- Holds an 18 mm rod up in an upright tube, then slides back to let it fall.
- Datum: the tube's axis. The pin lies level, and distances run back from the datum.
- Tube: 20 mm bore. The withdrawn pin must be clear of it.
- Guide: a 6 mm reamed bore from 13.4 to 31 mm.
- Solenoid plunger: 8 mm travel. Extended, its end is at 31 mm, with a slot 3 mm wide and 8 mm deep. A 3 mm cross pin passes through at 35.2 mm. The plunger must not be pressed sideways.
- Load: a rod of at most 80 g; if it is dropped in, a blow of about 435 N.
- Dry, indoors, a try every 6 s. One a year.

Withdrawn, the tip should stand 11 mm from the axis, 1 mm clear of the bore. Adding the 8 mm of travel puts it at 3 mm when extended, well under the rod. The pin is 35.5 mm long.

I turn it from 303 stainless, which cuts freely and needs no oil against rust, and grind it to 5.92 mm for 0.08 mm of play. Both ends have a 0.4 mm chamfer.

The tail is milled to a tongue 8 mm long and 2.8 mm thick, with a 3.2 mm hole. In the 3 mm slot and on the 3 mm cross pin it floats, so guide and plunger needn't line up exactly.

The blow is the weak point. 435 N × 10 mm of overhang on 20.4 mm³ is 213 MPa, near the yield of soft bar. It has to be tested.

CAD program (build123d, mm):

```python
"""Stop pin. Its tongue floats in the plunger's slot, so that nothing presses the plunger sideways.

Drawn upright, tip up, from the middle of the tail's end. The x values below run towards the tube, whose axis is at TUBE_X.
"""

from build123d import *

TUBE_X = 157
TUBE_BORE = 20
SOLENOID_EYE = 9
STROKE = 8
GUIDE_X = 126
GUIDE_BORE = 6
PIN_D = GUIDE_BORE - 0.08
PIN_TIP = TUBE_X - TUBE_BORE / 2 - 1 + STROKE  # withdrawn, it clears the bore by 1
LINK_X = GUIDE_X - SOLENOID_EYE / 2 + 0.3
TONGUE_L, TONGUE_T, TONGUE_HOLE = 8, 2.8, 3.2
PIN_TAIL = LINK_X - 3.3
ON_FLOOR = (Align.CENTER, Align.CENTER, Align.MIN)
X = Vector(1, 0, 0)
Z = Vector(0, 0, 1)


def at(origin, z_dir=Z, x_dir=None):
    """A place whose z, and x if it matters, point the given ways."""
    return Plane(origin=origin, x_dir=x_dir, z_dir=z_dir).location


with BuildPart() as pin:
    Cylinder(PIN_D / 2, PIN_TIP - PIN_TAIL, align=ON_FLOOR)
    chamfer(pin.edges().filter_by(GeomType.CIRCLE), 0.4)
    with GridLocations(TONGUE_T + PIN_D, 0, 2, 1):
        Box(PIN_D, PIN_D, TONGUE_L, align=ON_FLOOR, mode=Mode.SUBTRACT)
    with Locations(at((0, 0, LINK_X - PIN_TAIL), X)):
        Hole(TONGUE_HOLE / 2)

result = pin.part
```
